A hand winch has a crank shaft that runs across a sheet steel frame. This part carries the shaft in the wall next to the crank.

- Wall: 3.5 mm steel, with a reamed 26 mm hole.
- Shaft journal: 21.9 mm, turned by hand.
- Datum is the wall's inner face. A rotating plate with a 28 mm hub faces the part from 2.0 mm inside. A circlip on the shaft faces it from 7.55 mm on the other side, outside the wall.
- These two locate the shaft along its axis, with about 0.5 mm of end play.
- Radial load: up to 4.2 kN at the rated pull. Axial load is slight.
- Outdoors, with rain and road salt; greasing is rare.
- 30,000 a year.

The load is high but the speed is a hand's, so a plain bearing will do. I press it from iron powder, sinter and size it, then blacken it and fill its pores with oil, which suits rare greasing.

The 3.5 mm wall alone is too short a bearing. I let the bush stand 4 mm outside it and add a 1.5 mm flange inside, for 9 mm of bore. The pressure is then 4,200 / (22 × 9) = 21 MPa.

The 28 mm flange stops the bush at the wall and gives the plate's hub a face to run on. The outer end does the same for the circlip. Together they leave the 0.5 mm of play.

The seat is 26.09 mm for a press fit, with a short reduced and bevelled lead at its end. The bore is 22 mm, held to size by a fitting pin during pressing. The wall of about 2 mm fills well with powder, and no undercut stops the punches.

The model, in CadQuery:

```python
"""Near bush."""

import cadquery as cq

JOURNAL_D = 22
NEAR_BUSH = dict(bore=JOURNAL_D, seat=26, flange=28, flange_t=1.5, length=7.5)
BUSH_TIGHT = 0.09  # a fitting pin keeps the bore at size as the bush is pressed in


def turned(*outline):
    """A solid of revolution about z from (diameter, z) points."""
    return (
        cq.Workplane("XZ")
        .polyline([(d / 2, z) for d, z in outline])
        .close()
        .revolve(360, (0, 0, 0), (0, 1, 0))
    )


def bush(bore, seat, flange, flange_t, length):
    seat += BUSH_TIGHT
    return turned(
        (bore, -flange_t),
        (flange, -flange_t),
        (flange, 0),
        (seat, 0),
        (seat, length - 0.3),
        (seat - 0.4, length - 0.3),
        (seat - 1, length),
        (bore, length),
    )


result = bush(**NEAR_BUSH)
```
